An indoor delivery robot needs a part that ties its two leading casters to the chassis, 1,500 a year. In mm from the ground and the robot's centre (x across, y forward), the casters' top plates lie at z 116 on (±126, 165), with four M5 screws on 54 x 44 and wheels that swing within a 74 radius; the chassis plate's top, z 30, takes M5 screws at x ±56 and ±92, y 72, and beyond x ±108 a 4 thick guard covers it from y 78 to 91. Above stand M6 deck posts at (±78, 190) and (±154, 115) and a socket with M3 screws at (±23, 178), a hatch is held by M4 screws at x ±38, z 129 on the plane y 208, a battery 88 wide slides through along y between z 30 and 112, and one caster may push up with 550 N.

The battery needs a free tunnel, so this is a top plate over the pack with a web on each side, down from its inner edge. It is laser cut and bent from 3 mm S235 and powder coated, with clinch nuts, because 3 mm of sheet holds too little thread for the caster screws.

The webs start 46 mm from the centre line, which leaves 2 mm beside the battery, and the plate passes 4 mm above it. Each web is 88 mm wide, but below z 42 it narrows to 58 mm. Its foot then ends 4 mm short of the guard, and the wide part passes 8 mm above it. The webs' faces at y 87 stay 4 mm clear of the swinging wheels.

Both deck posts of a side stand within 58 mm of the caster's centre, so the 550 N has a short way through the plate. Two 18 mm ears turn up at the outer edge for the hatch screws.

The model, in build123d:

```python
"""Caster bridge. Carries the leading casters; the battery slides in under it, between its two webs."""

import math
from build123d import *

HALF_W = 206
HALF_L = 245
CORNER = 80
CORNER_X, CORNER_Y = HALF_W - CORNER, HALF_L - CORNER
WALL = 3
BULGE = 214
SEAM_ZS = (52, 201)
SEAM_SCREW_Y = 18
SEAM_SCREW, SEAM_SEAT_X = (11, 7, 3.2), BULGE - 0.3  # head, shoulder and its length
PLATE_T = 3
SHEET_T = 2
BOTTOM_Z = 27
DECK_Z = 175
CASTER_H = 116
POST_L = 86
BOTTOM_TOP, BRIDGE_TOP, DECK_TOP = BOTTOM_Z + PLATE_T, CASTER_H + PLATE_T, DECK_Z + PLATE_T
FLOOR_Z = DECK_TOP + POST_L
FLOOR_TOP = FLOOR_Z + SHEET_T
CASTER_HOLES = (54, 44)
BULKHEAD_Y = -57
BULKHEAD_FOOT_Y = -44
BRIDGE_Y, BRIDGE_X, BRIDGE_WEB_X, BRIDGE_FOOT_X, BRIDGE_FOOT_Y, BRIDGE_STEP_Z = (84, 208), 166, (46, 134), (46, 104), 72, 42
FOOT_X = 154
CASTER_POSTS = ((102, -205), (FOOT_X, -115), (78, 190), (FOOT_X, 115))
CAGE_Y = (-35, 55)
CAGE_FOOT_X = 59
INLET_Z = 90
INLET_HOLES = 54
HATCH_SCREW = (38, 129)
OUTLET_Y = 178
OUTLET_HOLES = 46
DRIVER_Y, DRIVER_HOLES = -158, (132, 56)
COMPUTER_Y, COMPUTER_HOLES = 5, (138, 50)
SPEAKER_AT = (190, -132, 104)
SPEAKER_HOLES = (28, 29)
SIDE_X, SIDE_Y, ROOF_Z, BACK_Y, SHELF_TOP = 166, (-167, 152), 953, 128, 614
SIDE_FACE, ROOF_TOP = SIDE_X + SHEET_T, ROOF_Z + PLATE_T
SIDE_TABS_Y = (-140, -60, 100)
REAR_TAB_X = 75
FOOT_YS, ROOF_YS, SHELF_TABS_Y, BACK_TABS_Z = (5, 125), (-150, -20, 105), (-98, 95), (330, 640, 900)
MOUTH_Y = -205
BAY_SCREW_X = 120
FASCIA_Z = 570
MODULE = 1.5
PITCH = math.pi * MODULE
RACK_HOLES = (-130, 0, 130)
RAIL_HOLES = (-212.5, -87.5, 87.5, 212.5)
SLIDER = (13, 27, 45.4)
DOOR_STOP = 8
BESIDE_RAIL = 11
RAIL_Y = {"lower": -150, "upper": -63}
SLIDER_PITCH = 110  # two blocks on each rail keep the carrier and its rack parallel to it
SLIDER_Z = {"lower": 430, "upper": 705}  # midway between the blocks of a shut door
TRAVEL = {"lower": 246, "upper": -288}  # the upper door stops 2 above the sill, with 280 of its bay's 315 clear
SHAFT_Z = {"lower": 549, "upper": 588}
DOOR_BOSS = {"lower": (174.5, -190, (305, 430, 555)), "upper": (190, -198, (600, 740, 875))}
CARRIER_END = 18
GUARD_ZS = (282, 606)
GUARD_SCREW_Y, GUARD_HOLES = -100, ((20, 303), (109, 303))  # above the foot of the lower and of the upper guard
DOORS = tuple(RAIL_Y)
RAIL_Z = {d: SLIDER_Z[d] + TRAVEL[d] / 2 for d in DOORS}
RACK_Z = {"lower": SHAFT_Z["lower"] - 25.5 * PITCH, "upper": SHAFT_Z["upper"] + 30.5 * PITCH}
LEG_EDGES = {"lower": (DOOR_BOSS["lower"][2][0], DOOR_BOSS["lower"][2][2] + CARRIER_END), "upper": (RACK_Z["upper"] + RACK_HOLES[0] - 9, DOOR_BOSS["upper"][2][2] + CARRIER_END)}
SENSOR_EAR = 6
SENSOR_HOLES = (16, 12)
SENSOR_EARLY = 3
SKIN_LUG_X = 186
SKIN_LUG_Y = SIDE_Y[1] + 2 * SHEET_T
SKIN_LUG_ZS = (465, 780)
SKIN_LUG_T = 2.2
TAB_SCREW_Z = 255
RADIO_Z, RADIO_HOLES = 860, 104
CLEAR = {2.9: 3.4, 3: 3.4, 3.5: 4.1, 4: 4.5, 5: 5.5, 6: 6.6}
CLINCH = {3: (6.3, 1.5, 4.2), 4: (7.9, 2, 5.4), 5: (8.7, 2, 6.4)}  # body, height, hole
SIDES, HANDS = (-1, 1), {-1: "left", 1: "right"}
UP, DOWN, FRONT, REAR = (0, 0, 1), (0, 0, -1), (0, -1, 0), (0, 1, 0)


def seat(x, y, z, out):
    """Where a screw's head bears; out is the way that the head faces."""
    return Location(Plane((x, y, z), z_dir=out))


def across(side):
    return (side, 0, 0)


def on_side(seats, side):
    return [s for s in seats if s.position.X * side > 0]


def at_end(seats, end):
    return [s for s in seats if s.position.Y * end > 0]


def behind(seats, grip):
    """Where the nuts of these screws sit, on the far side of what they clamp."""
    return [s * Pos(0, 0, -grip) * Rot(180, 0, 0) for s in seats]


def stroke_ends(door):
    """The heights that the outer ends of a door's blocks reach, each with the way that it comes."""
    low, high = sorted((SLIDER_Z[door], SLIDER_Z[door] + TRAVEL[door]))
    reach = (SLIDER_PITCH + SLIDER[2]) / 2
    return (low - reach, -1), (high + reach, 1)


CASTERS = [(sx * CORNER_X, sy * CORNER_Y) for sy in SIDES for sx in SIDES]
SHORT_POSTS = [(sx * x, y) for x, y in CASTER_POSTS for sx in SIDES]
DOOR_STOPS = [seat(s * SIDE_FACE, RAIL_Y[d] - BESIDE_RAIL, z + way * DOOR_STOP / 2, across(s)) for s in SIDES for d in DOORS for z, way in stroke_ends(d)]
END_SENSORS = [Location(Plane((SIDE_FACE, RAIL_Y[d], edge + reach - way * SENSOR_EARLY), x_dir=(0, 0, way), z_dir=across(1)))
               for d in DOORS for edge, reach, way in zip(LEG_EDGES[d], sorted((0, TRAVEL[d])), SIDES)]
GUARD_STANDOFFS = [seat(sx * SIDE_FACE, GUARD_SCREW_Y, foot + z, across(sx)) for sx in SIDES for foot, zs in zip(GUARD_ZS, GUARD_HOLES) for z in zs]
BULKHEAD_SCREWS = [seat(sx * x, BULKHEAD_FOOT_Y, BOTTOM_TOP + PLATE_T, UP) for sx in SIDES for x in (59, 88)]
BRIDGE_SCREWS = [seat(sx * x, BRIDGE_FOOT_Y, BOTTOM_TOP + PLATE_T, UP) for sx in SIDES for x in (56, 92)]
CASTER_SCREWS = [seat(x + sx * CASTER_HOLES[0] / 2, y + sy * CASTER_HOLES[1] / 2, CASTER_H - 3, DOWN) for x, y in CASTERS for sx in SIDES for sy in SIDES]
SHORT_POST_SCREWS = [seat(x, y, CASTER_H, DOWN) for x, y in SHORT_POSTS]
CAGE_SCREWS = [seat(sx * CAGE_FOOT_X, y, BOTTOM_TOP + SHEET_T, UP) for sx in SIDES for y in (CAGE_Y[0] + 15, CAGE_Y[1] - 15)]
HATCH_SCREWS = [seat(sx * HATCH_SCREW[0], BRIDGE_Y[1] + SHEET_T, HATCH_SCREW[1], REAR) for sx in SIDES]
INLET_SCREWS = [seat(sx * INLET_HOLES / 2, BULKHEAD_Y + 2, INLET_Z, REAR) for sx in SIDES]
OUTLET_SCREWS = [seat(sx * OUTLET_HOLES / 2, OUTLET_Y, BRIDGE_TOP + 3, UP) for sx in SIDES]
DRIVER_SCREWS = [seat(sx * DRIVER_HOLES[1] / 2, DRIVER_Y + sy * DRIVER_HOLES[0] / 2, BOTTOM_TOP + 3, UP) for sx in SIDES for sy in SIDES]
COMPUTER_SCREWS = [seat(sx * COMPUTER_HOLES[0] / 2, COMPUTER_Y + sy * COMPUTER_HOLES[1] / 2, DECK_TOP + 3, UP) for sx in SIDES for sy in SIDES]
SPEAKER_SCREWS = [seat(sx * (SPEAKER_AT[0] + 2), SPEAKER_AT[1] + sy * SPEAKER_HOLES[0] / 2, SPEAKER_AT[2] + SPEAKER_HOLES[1], across(sx)) for sx in SIDES for sy in SIDES]
SEAM_SCREWS = [seat(sx * SEAM_SEAT_X, SEAM_SCREW_Y, z, across(sx)) for z in SEAM_ZS for sx in SIDES]
FOOT_SCREWS = [seat(sx * FOOT_X, y, FLOOR_TOP + SHEET_T, UP) for sx in SIDES for y in FOOT_YS]
ROOF_SCREWS = [seat(sx * FOOT_X, y, ROOF_TOP, UP) for sx in SIDES for y in ROOF_YS]
RIDGE_SCREWS = [seat(sx * 50, BACK_Y + 14, ROOF_TOP, UP) for sx in SIDES]
SHELF_SCREWS = [seat(sx * SIDE_FACE, y, SHELF_TOP - 14, across(sx)) for sx in SIDES for y in SHELF_TABS_Y]
BACK_SCREWS = [seat(sx * SIDE_FACE, BACK_Y - 13, z, across(sx)) for sx in SIDES for z in BACK_TABS_Z]
RAIL_SCREWS = [seat(sx * (SIDE_FACE + 3.5), RAIL_Y[d], RAIL_Z[d] + z, across(sx)) for sx in SIDES for d in DOORS for z in RAIL_HOLES]
SENSOR_SCREWS = [s * Pos(SENSOR_HOLES[0], k * SENSOR_HOLES[1] / 2, SENSOR_EAR) for s in END_SENSORS for k in SIDES]
FASCIA_SCREWS = {d: [seat(sx * BAY_SCREW_X, MOUTH_Y, FASCIA_Z + way * 14, FRONT) for sx in SIDES] for d, way in zip(DOORS, SIDES)}
RADIO_SCREWS = [seat(sx * RADIO_HOLES / 2, BACK_Y + SHEET_T + 2, RADIO_Z, REAR) for sx in SIDES]
SKIN_SCREWS = [seat(sx * SKIN_LUG_X, SKIN_LUG_Y + SKIN_LUG_T, z, REAR) for sx in SIDES for z in SKIN_LUG_ZS]
SIDE_TAB_SCREWS = [seat(sx * (HALF_W - 2 * WALL), y, TAB_SCREW_Z, across(sx)) for sx in SIDES for y in SIDE_TABS_Y]
REAR_TAB_SCREWS = [seat(sx * REAR_TAB_X, HALF_L - 2 * WALL, TAB_SCREW_Z, REAR) for sx in SIDES]
SIDE_NUTS = {3: behind(RAIL_SCREWS, 3.5 + SHEET_T) + behind(DOOR_STOPS, SHEET_T) + behind(SENSOR_SCREWS, SENSOR_EAR + SHEET_T),
             4: behind(ROOF_SCREWS, PLATE_T + SHEET_T) + behind(GUARD_STANDOFFS, SHEET_T) + behind(SKIN_SCREWS, SKIN_LUG_T + SHEET_T)}
NUTS = {
    "Bottom plate-1": {4: behind(DRIVER_SCREWS, 3 + PLATE_T), 5: behind(BULKHEAD_SCREWS + BRIDGE_SCREWS, 2 * PLATE_T) + behind(CAGE_SCREWS, SHEET_T + PLATE_T)},
    "Bulkhead-1": {3: behind(INLET_SCREWS, 2 + PLATE_T), 5: behind(at_end(CASTER_SCREWS, -1), 3 + PLATE_T)},
    "Caster bridge-1": {3: behind(OUTLET_SCREWS, 3 + PLATE_T), 4: behind(HATCH_SCREWS, SHEET_T + PLATE_T), 5: behind(at_end(CASTER_SCREWS, 1), 3 + PLATE_T)},
    "Deck-1": {3: behind(SPEAKER_SCREWS, 2 + PLATE_T), 4: behind(COMPUTER_SCREWS, 3 + PLATE_T) + behind(SEAM_SCREWS[2:], SEAM_SCREW[2] + PLATE_T)},
    "Floor-1": {4: behind(FOOT_SCREWS, 2 * SHEET_T) + behind(SIDE_TAB_SCREWS + REAR_TAB_SCREWS, WALL + SHEET_T)},
    **{f"Side plate {hand}-1": {d: on_side(seats, side) for d, seats in SIDE_NUTS.items()} for side, hand in HANDS.items()},
    "Shelf-1": {4: behind(SHELF_SCREWS, 2 * SHEET_T) + behind(FASCIA_SCREWS["lower"] + FASCIA_SCREWS["upper"], WALL + SHEET_T)},
    "Back plate-1": {4: behind(BACK_SCREWS, 2 * SHEET_T) + behind(RADIO_SCREWS, 2 + SHEET_T) + behind(RIDGE_SCREWS, PLATE_T + SHEET_T)},
}


def pins(seats, d, depth, start=0):
    return [s * Solid.make_cylinder(d / 2, depth, Plane((0, 0, -start), z_dir=DOWN)) for s in seats]


def drill(seats, d, depth=12, start=0):
    """Holes in the piece being built, along each screw from start under its head."""
    add(pins(seats, d, depth, start), mode=Mode.SUBTRACT)


def nut_holes(sheet):
    for d, seats in NUTS[sheet].items():
        drill(seats, CLINCH[d][2], PLATE_T)


def fold(plane, path, t, width, radius=None):
    """Adds bent sheet to the piece being built; path is its middle line on the plane, with sharp corners."""
    radius, points = radius or t, [Vector(p) for p in path]
    ways = [(b - a).normalized() for a, b in zip(points, points[1:])]
    normals = [Vector(-w.Y, w.X) * t / 2 for w in ways]
    mitres = [normals[0], *((a + b) / (1 + a.normalized().dot(b.normalized())) for a, b in zip(normals, normals[1:])), normals[-1]]
    left, right = [p + m for p, m in zip(points, mitres)], [p - m for p, m in zip(points, mitres)]
    with BuildSketch() as section:
        Polygon(*right, *left[::-1], align=None)
        for k in range(1, len(points) - 1):
            inner, outer = (left[k], right[k]) if ways[k - 1].cross(ways[k]).Z > 0 else (right[k], left[k])
            fillet(section.vertices().sort_by_distance(inner)[0], radius)
            fillet(section.vertices().sort_by_distance(outer)[0], radius + t)
    extrude(plane * section.sketch, amount=width / 2, both=True)


def at_x(x):
    return Plane.YZ.offset(x)


def at_z(z):
    return Plane.XY.offset(z)


(inner, outer), low, high = BRIDGE_Y, BOTTOM_TOP + PLATE_T / 2, CASTER_H + PLATE_T / 2
web, ear = inner + PLATE_T / 2, outer - PLATE_T / 2
with BuildPart() as bridge:
    with BuildSketch(at_z(CASTER_H)), Locations((0, (inner + outer) / 2)):
        RectangleRounded(2 * BRIDGE_X, outer - inner - 4 * PLATE_T, 8)
    extrude(amount=PLATE_T)
    for s in SIDES:
        fold(at_x(s * sum(BRIDGE_FOOT_X) / 2), [(BRIDGE_FOOT_Y - 10, low), (web, low), (web, BRIDGE_STEP_Z)], PLATE_T, BRIDGE_FOOT_X[1] - BRIDGE_FOOT_X[0])
        fold(at_x(s * sum(BRIDGE_WEB_X) / 2), [(web, BRIDGE_STEP_Z), (web, high), (web + 10, high)], PLATE_T, BRIDGE_WEB_X[1] - BRIDGE_WEB_X[0])
        fold(at_x(s * HATCH_SCREW[0]), [(ear - 10, high), (ear, high), (ear, HATCH_SCREW[1] + 9)], PLATE_T, 18)
    drill(BRIDGE_SCREWS, CLEAR[5], PLATE_T)
    drill(SHORT_POST_SCREWS, CLEAR[6])
    nut_holes("Caster bridge-1")

result = bridge.part
```
